On the lid of a camp cooker, this part carries a rubber pull latch and sets the lid down on a catch. Datum: the lid's front face, midway between two 4.5 mm holes 38 mm apart; y up, z outward, in mm. The lid is 1 mm sheet.

- The latch turns on a 4 mm pin, 49.5 long between its heads, along x at y -9.5, z 24. Its rubber eye is 19 wide and 14 across. It hangs down when shut, and swings forward and up.
- The catch's top face slopes at 30°, from y -12.8, z 15.5 to y -21.7, z 31. The shut lid rests there.
- The lid's hemmed edge stands 2.6 proud below y -10.3. Its face is flat up to y 17.
- Latch pull and lid weight: about 25 N.
- Rain and sun. 100,000 a year.

Two ears have to hold the pin 24 mm out from the lid, with the latch between them. I make ears and foot one moulding in PA6-GF30, 50 mm wide to suit the pin. The gap is 20 mm for the 19 mm eye, and an 11 mm high bridge joins the ears behind it, 6 mm clear of the rubber.

The underside follows the catch's 30° slope, so the lid settles on a broad face and the latch's pull presses the two together. The foot is 20 mm high and ends just above the hemmed edge.

Solid ears would sink and warp, so they are cored from the lid's side to walls of about 2.6 mm, round two 8 mm bosses. Round the pin's holes up to 6 mm of plastic is left, so slight sink marks may show there. Thread-forming screws through the lid enter the bosses. The pin's holes widen from 4.1 mm at the gap to 4.4 outside, so that slides can draw out.

CAD program (FreeCAD, mm):

```python
"""Fork."""

from math import radians, tan
import FreeCAD as App
import Part
from FreeCAD import Vector

BOSS_D = 8
BOSS_HOLE = 3.4
BOSS_DEEP = 14.5
LATCH_W = 50
LATCH_GAP = 20
LATCH_OUT, LATCH_SCREW_X, LATCH_SLANT = 33, 19, 30
FORK_Z = 110.5
PIVOT_Z = 101
PIVOT_OUT = 24
WALL = 2.6
FORK_FOOT, FORK_HEEL, BRIDGE_H = 20, 10.2, 11
DRAFT = tan(radians(0.75))


def mirrored(points):
    """Points from one end to the middle, continued by their mirror image in x."""
    return [*points, *[(-x, *rest) for x, *rest in reversed(points)]]


def prism(points, reach):
    """A closed outline extruded by reach to both sides."""
    face = Part.Face(Part.makePolygon([*points, points[0]]))
    return face.translated(-reach).extrude(reach * 2)


def drafted(side, x, y_min, y_max):
    """A rectangle, x to each side, that rises with draft, cut to a side outline (y, z)."""
    outline = prism([Vector(0, across, up) for across, up in side], Vector(LATCH_W, 0, 0))
    height = 46
    inset = height * DRAFT
    # a wedge narrows along its y, which is turned up to z
    wedge = Part.makeWedge(
        -x, 0, -y_max, -y_max + inset, -x + inset,
        x, height, -y_min, -y_min - inset, x - inset,
    )
    return wedge.rotated(Vector(0, 0, 0), Vector(1, 0, 0), 90).common(outline)


def screw_cones(r_bottom, r_top, height):
    """A cone on each of the two screw axes."""
    return Part.makeCompound(
        [
            Part.makeCone(r_bottom, r_top, height, Vector(screw_x, 0, 0))
            for screw_x in (-LATCH_SCREW_X, LATCH_SCREW_X)
        ]
    )


def tip_outline(x_mid, y_mid, z, radius):
    """A rounded rectangle about the fixed centres of its corner arcs."""
    dx, dy = 9.5 / 2 - 1.5, 4.6 / 2 - 1.5
    corners = [(-dx, -dy), (dx, -dy), (dx, dy), (-dx, dy), (-dx, -dy)]
    core = Part.makePolygon([Vector(x_mid + cx, y_mid + cy, z) for cx, cy in corners])
    return core.makeOffset2D(radius)


k, x, y, gap = tan(radians(LATCH_SLANT)), LATCH_W / 2, FORK_FOOT / 2, LATCH_GAP / 2

# cored from the lid's side, round two screw bosses
hollow = drafted(
    [(-y, 0), (y - 1, 0), (y - 1 - 19 * k, 19), (-y, 19)],
    x - WALL, WALL - y, y - WALL,
)
middle = prism(
    [Vector(px, 0, pz) for px, pz in mirrored([(gap + WALL, 20), (gap + WALL - 0.3, 0)])],
    Vector(0, 10, 0),
)
bridge = drafted(
    [(-y, 0), (y - 1, 0), (y - 1 - (BRIDGE_H - WALL) * k, BRIDGE_H - WALL), (-y, BRIDGE_H - WALL)],
    gap, WALL - y, y - WALL,
)
# the ears' tips are cored too
ear_h = LATCH_OUT - 3
ears = Part.makeCompound(
    [
        Part.makeLoft(
            [
                tip_outline(x_mid, -y - 5.3, 0, 1.5),
                tip_outline(x_mid, -y - 5.3, ear_h, 1.5 - ear_h * DRAFT),
            ],
            True,
            True,
        )
        for x_mid in (-(x + gap) / 2, (x + gap) / 2)
    ]
)
hollow = (
    hollow.cut(middle)
    .cut(screw_cones(BOSS_D / 2, BOSS_D / 2 + 0.3, 20))
    .fuse(bridge)
    .fuse(ears)
)

fork = drafted(
    [
        (-y, 0),
        (y, 0),
        (y - 0.05, 3.5),
        (y - 26 * k, 29.5),
        (-y - 1, LATCH_OUT),
        (-y - 7, LATCH_OUT),
        (-FORK_HEEL - 19 * k, BRIDGE_H + 19),
        (-FORK_HEEL, BRIDGE_H),
    ],
    x, -25, 15,
)
opening = prism(
    [
        Vector(px, 0, pz)
        for px, pz in mirrored(
            [
                (gap, BRIDGE_H),
                (gap + 0.3, LATCH_OUT + 1),
                (x - 4.5, LATCH_OUT + 1),
                (x, LATCH_OUT - 3.5),
                (x, LATCH_OUT + 2),
            ]
        )
    ],
    Vector(0, 25, 0),
)
pivot_mid = Vector(0, PIVOT_Z - FORK_Z, PIVOT_OUT)
pivot = Part.makeCone(1.95, 2.2, x, pivot_mid, Vector(1, 0, 0)).fuse(
    Part.makeCone(1.95, 2.2, x, pivot_mid, Vector(-1, 0, 0))
)
fork = (
    fork.cut(opening)
    .cut(hollow)
    .cut(pivot)
    .cut(screw_cones(BOSS_HOLE / 2, BOSS_HOLE / 2 - BOSS_DEEP / 100, BOSS_DEEP))
)

result = fork.removeSplitter()
Part.show(result)
```
